A vacuum gripper's frame has to be fixed to a robot's tool face and come back to the same place after removal. Seen from the face's centre, the robot offers four M6 threads on a 50 mm circle at 45°, a 6 mm dowel at x 0, y 25, and a round recess for a centring boss whose 12.05 mm stub is to be pressed in; the frame brings two slotted rails, 20 mm wide, along y at x = ±42 mm, taking M5 screws, and an air valve 20 mm wide hangs between them on two M3 screws at y = ±14 mm. The gripper lifts 4 kg, which may hang off centre and bend the joint with 6 N m; the yearly need is 5,000, for dusty indoor use.

Face and rails are parallel planes, so a flat plate between them is enough. I blank it from 4 mm 6061-T6, then drill and ream it and anodise it black.

It measures 104 x 84 mm. The length ends flush with the rails' outer sides. The width gives each rail two M5 screws 64 mm apart, which keep it square.

Off-centre load pushes one rail down and lifts the other with 6 / 0.084 = 71 N. The plate bends at the line of the M6 holes, 24.3 mm inward, where 70.8 mm of width remains: 71 × 24.3 / 189 = 9 MPa.

Two fits bring the gripper back to its place. The centre hole is 12 mm, so the boss's stub presses in and centres the plate. The dowel hole is reamed to 6.03 mm, which fixes the angle yet slides off by hand.

The valve's two holes are tapped M3, so it needs no nuts above, where the tool face lies.

CAD program (build123d, mm):

```python
"""Gripper adapter."""

import math
from functools import cache
from build123d import *

CLEAR = {2: 2.4, 3: 3.4, 4: 4.5, 5: 5.5, 6: 6.6, 8: 8.5}
TOOL_PCR = 25
RAIL = 20
CROSS_X = 42
ADAPTER, ADAPTER_WIDTH, ADAPTER_Y = 4, 84, 32
BOSS_STUB = 12
DOWEL_HOLE = 6.03
VALVE_SCREWS = 28
UP = (Align.CENTER, Align.CENTER, Align.MIN)
DOWN = (Align.CENTER, Align.CENTER, Align.MAX)


def polar(r, angle):
    return r * math.cos(math.radians(angle)), r * math.sin(math.radians(angle))


def circle_of(r, count, start=0):
    return [polar(r, start + 360 * k / count) for k in range(count)]


def drill(spots, z, d, depth):
    """Holes from the level z, upward if depth is positive."""
    with Locations(*[(x, y, z) for x, y in spots]):
        Cylinder(d / 2, abs(depth), align=UP if depth > 0 else DOWN, mode=Mode.SUBTRACT)


@cache
def make_adapter():
    with BuildPart() as plate:  # to ISO 9409-1-50-4-M6
        with BuildSketch():
            RectangleRounded(2 * CROSS_X + RAIL, ADAPTER_WIDTH, 5)
        extrude(amount=ADAPTER)
        drill(circle_of(TOOL_PCR, 4, 45), 0, CLEAR[6], ADAPTER)
        drill([(x, y) for x in (-CROSS_X, CROSS_X) for y in (-ADAPTER_Y, ADAPTER_Y)], 0, CLEAR[5], ADAPTER)
        drill([(0, TOOL_PCR)], 0, DOWEL_HOLE, ADAPTER)
        drill([(0, 0)], 0, BOSS_STUB, ADAPTER)
        drill(circle_of(VALVE_SCREWS / 2, 2, 90), 0, 3, ADAPTER)
    return plate.part


result = make_adapter()
```
